We need a tie that holds the two side plates of a cutting machine parallel, 50 a year. Measured from the middle between them, the plates' inner faces lie at 190 mm and their outer faces at 200 mm, and each has a 25 mm hole for the tie and takes an M12 screw with a 44 mm washer from outside; at two places a bracket or a threaded shaft is clamped to the near plate there instead. At two of the five places a leg plate, 12 mm thick with a 40.3 mm hole, also sits on the tie against each plate's inner face, and there the tie may carry 3.3 kN close to one plate, in a damp and gritty hall.

The tie has to set a distance, locate two plates and carry a leg. I make it from 40 mm bright S235 bar, which fits the leg's hole as drawn, and turn only the ends. The shoulders stand 380 mm apart and set the plates' spacing.

Each end has a spigot of 24.97 mm that drops into the 25 mm hole, so the plates are located without dowels. The spigot is 9 mm long in a 10 mm plate. The washer therefore bears on the plate and clamps it to the shoulder, not on the tie's end. In shear the spigot, less its threaded hole, sees 3300/377 = 9 MPa.

Both ends are tapped M12, 26 mm deep, a little over twice the thread's diameter. Small chamfers lead the spigots in.

Bare S235 would rust in the damp hall, so the tie is painted between its shoulders. The spigots, the shoulders' faces and the threads are masked, because paint would fill the spigots' 0.03 mm of play and alter the plates' spacing.

The part in FreeCAD (millimetres):

```python
"""Cross tie."""

import FreeCAD as App
import Part
from FreeCAD import Vector

PITCH = {3: 0.5, 4: 0.7, 5: 0.8, 6: 1, 8: 1.25, 10: 1.5, 12: 1.75, 16: 2}
SLIP = 0.03
EDGE = 0.8  # lead-in chamfer of turned pieces
PLATE, OUTER = 10, 200
INNER = OUTER - PLATE
TIE_D = 40
TIE_SPIGOT = 25


def half_section(*corners):
    points = [Vector(r, 0, z) for r, z in corners]
    return Part.Face(Part.makePolygon(points + points[:1]))


def tapped(shape, place, size, depth, facing=Vector(0, 0, 1)):
    """Blind threads, with the core hole three pitches deeper."""
    core = round(size - PITCH[size] + 0.01, 1)
    thread = Part.makeCylinder(size / 2, depth, place, -facing)
    drill = Part.makeCylinder(core / 2, depth + 3 * PITCH[size], place, -facing)
    return shape.cut(thread).cut(drill)


def tapped_ends(shape, start, end, size, depth):
    shape = tapped(shape, Vector(0, 0, end), size, depth)
    return tapped(shape, Vector(0, 0, start), size, depth, Vector(0, 0, -1))


start, end = 1 - OUTER, OUTER - 1
spigot_r = (TIE_SPIGOT - SLIP) / 2
tie_r = TIE_D / 2

profile = half_section(
    (0, start),
    (spigot_r - EDGE, start),
    (spigot_r, start + EDGE),
    (spigot_r, -INNER),
    (tie_r - EDGE, -INNER),
    (tie_r, -INNER + EDGE),
    (tie_r, INNER - EDGE),
    (tie_r - EDGE, INNER),
    (spigot_r, INNER),
    (spigot_r, end - EDGE),
    (spigot_r - EDGE, end),
    (0, end),
)

tie = profile.revolve(Vector(0, 0, 0), Vector(0, 0, 1), 360)
tie = tapped_ends(tie, start, end, 12, 26)

result = tie
Part.show(result)
```
